Learners drift into walls. A bumper at the end of each arm of this 85 g toy quadcopter should meet the wall before the rotor does. Datum: rotor axis, arm pointing outward, and the seam plane through the arm's middle.

- Rotor disc 97 mm across, its lowest point about 21 mm above the seam.
- Walls are met square to the toy's sides, which is 45° to either side of the arm. In those two directions the packing leaves 50 mm from the rotor axis.
- Mount: a spigot along the arm from 13.2 to 15.4 mm, 6.6 mm diameter, with flats 2.8 mm from its axis on both sides and on top. Behind it is a 9 mm collar. A 1.1 mm pilot in its end takes a 1.4 × 5 mm screw.
- Knock: the whole toy at 2 m/s, 0.17 J.
- A parent replaces it with a small screwdriver, and cannot fit it upside down.
- 600,000 a year, as light as possible.

A bumper that yields and returns suits 0.17 J better than a stiff one, so this is a thin loop in nylon. Whether it takes that knock without a lasting bend is for a test.

Two struts run out from a hub to corners joined by a bow, whose centre line is 52 mm from the rotor axis at its crown. What matters is the corners: toward a wall 45° off the arm they reach 49.7 mm, 1.2 mm beyond the disc. The loop lies well under the blades, so this holds while the toy is level; tilted more than about 3.5°, the blades lead.

The struts are about 1.35 × 1.75 mm and swell to 2.4 × 3.9 mm at the hub, where bending is greatest. At its crown the bow is 1.05 × 4.1 mm in section and leans by 41°.

The 9 mm hub continues the collar. Its cup copies the three flats with 0.1 mm of play, so it goes on one way up. A 1 mm floor takes the screw's head at the bottom of a well. Cup and well each need a slide in the mould.

CAD program (FreeCAD, mm):

```python
"""Guard. x runs outward along the arm from the rotor axis; z = 0 lies 18.5 below the seam."""

import math

import FreeCAD as App
import Part
from FreeCAD import Vector

SEAM = 18.5
FIT = 0.1
CLEAR_D = 1.6
COLLAR_D, COLLAR_END = 9, 13.2
SPIGOT_D, SPIGOT_FLATS, SPIGOT_END = 6.6, 5.6, 15.4  # a third flat, on top, keeps a guard from going on upside down
GUARD_HUB_END, GUARD_MOUTH_D, GUARD_WELL_D = 19.4, 6.4, 4.6
GUARD_FLOOR = 1
GUARD_ROOT, GUARD_CORNER, GUARD_CORNER_RADIUS, GUARD_REACH = (14, 3.9), (43.5, 27), 4.5, 52
ROOT_SECTION, STRUT_SECTION, CORNER_SECTION, BOW_SECTION, BOW_LEAN = (1.7, 2.4), (1.35, 1.75), (1.3, 2.1), (1.05, 4.1), 41  # width, height
STRUT_RISE, BOW_RISE = 3.9, 3.2
ROOT_FLARE, ROOT_FLARE_LENGTH = (0.7, 1.5), 6  # where a strut leaves the hub: wider, higher
GUARD_GROOVE, GUARD_RIM = (0.7, 0.3), 0.8  # round the hub's mouth: width, depth


def turned(*points):
    """A body turned about the arm's axis from the corners (radius, x) of its section."""
    corners = [Vector(x, 0, SEAM + r) for r, x in points]
    face = Part.Face(Part.makePolygon(corners + corners[:1]))
    return face.revolve(Vector(0, 0, SEAM), Vector(1, 0, 0), 360)


def spigot(play=0):
    """A guard's spigot or its cup: a flat on each side and one on top."""
    length, flats = SPIGOT_END - COLLAR_END, SPIGOT_FLATS + play
    body = Part.makeCylinder((SPIGOT_D + play) / 2, length, Vector(COLLAR_END, 0, SEAM), Vector(1, 0, 0))
    corner = Vector(COLLAR_END, -flats / 2, SEAM + flats / 2 - 2 * SPIGOT_D)
    return body.common(Part.makeBox(length, flats, 2 * SPIGOT_D, corner))


def bow_share(x):
    """0 along the struts, 1 at the crown of the bow."""
    start = GUARD_CORNER[0] - 4
    return min(max((x - start) / (GUARD_REACH - start), 0), 1)


def guard_height(x):
    return SEAM + STRUT_RISE * (x - GUARD_ROOT[0]) / (GUARD_CORNER[0] - GUARD_ROOT[0]) + BOW_RISE * bow_share(x) ** 1.5


def guard_path():
    """The edges of one strut, the bow and the other strut, seen from above, with rounded corners."""
    (x0, y0), (x1, y1) = GUARD_ROOT, GUARD_CORNER
    root, radius = Vector(x0, y0, 0), GUARD_CORNER_RADIUS
    sagitta = GUARD_REACH - x1
    bow_radius = (y1 ** 2 + sagitta ** 2) / (2 * sagitta)
    bow_centre = Vector(GUARD_REACH - bow_radius, 0, 0)

    # the corner's centre lies one radius inside both the strut and the bow
    along = Vector(x1 - x0, y1 - y0, 0).normalize()
    inward = Vector(along.y, -along.x, 0)
    q = root + inward * radius - bow_centre
    b = q.dot(along)
    t = -b + math.sqrt(b ** 2 - q.dot(q) + (bow_radius - radius) ** 2)
    centre = root + inward * radius + along * t
    to_bow = (centre - bow_centre).normalize()

    strut_end = root + along * t
    corner_mid = centre + (to_bow - inward).normalize() * radius
    bow_end = bow_centre + to_bow * bow_radius

    def other(point):
        return Vector(point.x, -point.y, 0)

    return [
        Part.LineSegment(other(root), other(strut_end)).toShape(),
        Part.Arc(other(strut_end), other(corner_mid), other(bow_end)).toShape(),
        Part.Arc(other(bow_end), Vector(GUARD_REACH, 0, 0), bow_end).toShape(),
        Part.Arc(bow_end, corner_mid, strut_end).toShape(),
        Part.LineSegment(strut_end, root).toShape(),
    ]


def guard_stations(count=49):
    """Along the struts and the bow: the centre, the way outward, and the section's width, height and lean."""
    x0, x1 = GUARD_ROOT[0], GUARD_CORNER[0]
    path, stations = guard_path(), []
    total = sum(edge.Length for edge in path)
    for k in range(count):
        length, i = total * k / (count - 1), 0
        while i < len(path) - 1 and length > path[i].Length:
            length -= path[i].Length
            i += 1
        edge = path[i]
        u = edge.FirstParameter + (edge.LastParameter - edge.FirstParameter) * length / edge.Length
        point, way = edge.valueAt(u), edge.tangentAt(u)
        outward = Vector(way.y, -way.x, 0)
        root, corner, arch = max(1 - (point.x - x0) / 18, 0) ** 2, min(max((point.x - x1 + 12) / 10, 0), 1) ** 2, bow_share(point.x)
        sizes = [b + (a - b) * root + (c - b) * corner + (e - c) * arch for a, b, c, e in zip((*ROOT_SECTION, 0), (*STRUT_SECTION, 0), (*CORNER_SECTION, BOW_LEAN / 2), (*BOW_SECTION, BOW_LEAN))]
        flare = max(1 - (point.x - x0) / ROOT_FLARE_LENGTH, 0) ** 1.5
        sizes = [size + more * flare for size, more in zip(sizes, (*ROOT_FLARE, 0))]
        stations.append((Vector(point.x, point.y, guard_height(point.x)), outward, *sizes))
    return stations


def guard_section(centre, outward, width, height, lean):
    """An ellipse square to the path, its top leaning inward."""
    up, a = Vector(0, 0, 1), math.radians(lean)
    top = up * math.cos(a) - outward * math.sin(a)
    side = outward * -math.cos(a) - up * math.sin(a)
    ellipse = Part.Ellipse(centre + top * (height / 2), centre + side * (width / 2), centre)
    return Part.Wire(ellipse.toShape())


def guard_bores():
    """The cup that fits the spigot, and the well round the screw."""
    floor, mouth = SPIGOT_END + GUARD_FLOOR, GUARD_MOUTH_D / 2
    well = turned((0, SPIGOT_END), (CLEAR_D / 2, SPIGOT_END), (CLEAR_D / 2, floor), (GUARD_WELL_D / 2, floor), (mouth - 0.3, GUARD_HUB_END - 0.3), (mouth, GUARD_HUB_END), (0, GUARD_HUB_END))
    return spigot(FIT), well


r, rim, (groove, depth) = COLLAR_D / 2, GUARD_HUB_END - GUARD_RIM, GUARD_GROOVE
bow = Part.makeLoft([guard_section(*station) for station in guard_stations()], True, False, False, 8)
hub = turned((0, COLLAR_END), (r, COLLAR_END), (r, rim - groove), (r - depth, rim - groove / 2), (r - 0.1, rim), (r - 0.1, GUARD_HUB_END - 0.3), (r - 0.4, GUARD_HUB_END), (0, GUARD_HUB_END))
guard = bow.fuse(hub).removeSplitter()
for bore in guard_bores():
    guard = guard.cut(bore)

result = guard.removeSplitter()
Part.show(result)
```
